Four of these clamp a servomotor's aluminium body together from end to end, so we need 12,000 a year.

Measured from the face under the head:
- The head bears on a washer in a pocket 10 mm wide, and has 4.5 mm of height before it would touch the machine's plate.
- The bolt passes a 4.5 mm channel for 107.5 mm.
- It then enters an M4 × 0.7 thread in a casting, with 7.1 mm of full thread.

It is tightened from the front, cold, to 1.8 N m, which gives about 2.6 kN. In service the body warms by 97 K and stretches the bolt by a further 0.12 mm. It must not yield then, since the clamp carries the motor's torque. The heads sit in a damp place.

The stretch decides the shank. A full 4 mm shank would gain 2.9 kN from 0.12 mm, and the thread would see about 620 MPa, above the 580 MPa proof stress of class 8.8. At 3.55 mm the gain is 205 GPa × 9.9 mm² / 107.5 mm × 0.12 mm = 2.3 kN. The thread then carries 4.9 kN, or 558 MPa. This assumes that the body doesn't give at all, but the margin is still too small for tightening by torque. Friction scatters the 2.6 kN by about a quarter, and a bolt that starts at 3.25 kN carries 5.55 kN hot, or 632 MPa. So the bolt is made to class 10.9, with a proof stress of 830 MPa. The thin shank stays, as it spares the casting's thread 0.6 kN.

That diameter is also the thread's pitch diameter, so the thread is rolled straight onto the shank. I head the bolt cold from 23MnB4 wire, roll 14 mm of thread, harden it to class 10.9 and zinc plate it against the damp.

It is 114 mm long: 107.5 through the body and 6.5 in the casting, so it stops short of the last full thread. The head is 7 across and 4 high with a 3 mm hexagon socket, and lies 0.5 mm below the plate.

The model, in CadQuery:

```python
"""Tie bolt. M4, with the head of ISO 4762."""

import cadquery as cq

TIE_LENGTH, TIE_SHANK, TIE_THREAD_L = 114, 3.55, 14  # the shank has the thread's pitch diameter
HEADS = {2.5: (4.5, 2), 3: (5.5, 2.5), 4: (7, 3)}  # ISO 4762: head and hexagon socket
SOCKET_DEPTH = 0.55  # of the head's height
TIE_THREAD = (4, 0.7, 3.3, 8.9, 10)


def tie_bolt_head():
    d, shank = TIE_THREAD[0], TIE_SHANK / 2
    r = HEADS[d][0] / 2
    return [(shank, -0.2), (shank + 0.2, 0), (r - 0.2, 0), (r, 0.2), (r, d - 0.4), (r - 0.4, d), (0, d)]


d, shank, thread_end = TIE_THREAD[0], TIE_SHANK / 2, TIE_THREAD_L - TIE_LENGTH
bolt = (
    cq.Workplane("XZ")
    .polyline([(0, -TIE_LENGTH), (shank - 0.3, -TIE_LENGTH), (d / 2, 0.5 - TIE_LENGTH), (d / 2, thread_end), (shank, thread_end),
               *tie_bolt_head()])
    .close()
    .revolve(360, (0, 0, 0), (0, 1, 0))
)
socket = (
    cq.Workplane("XY", origin=(0, 0, d))
    .polygon(6, HEADS[d][1], circumscribed=True)
    .extrude(-SOCKET_DEPTH * d)
    .rotate((0, 0, 0), (0, 0, 1), 30)
)

result = bolt.cut(socket)
```
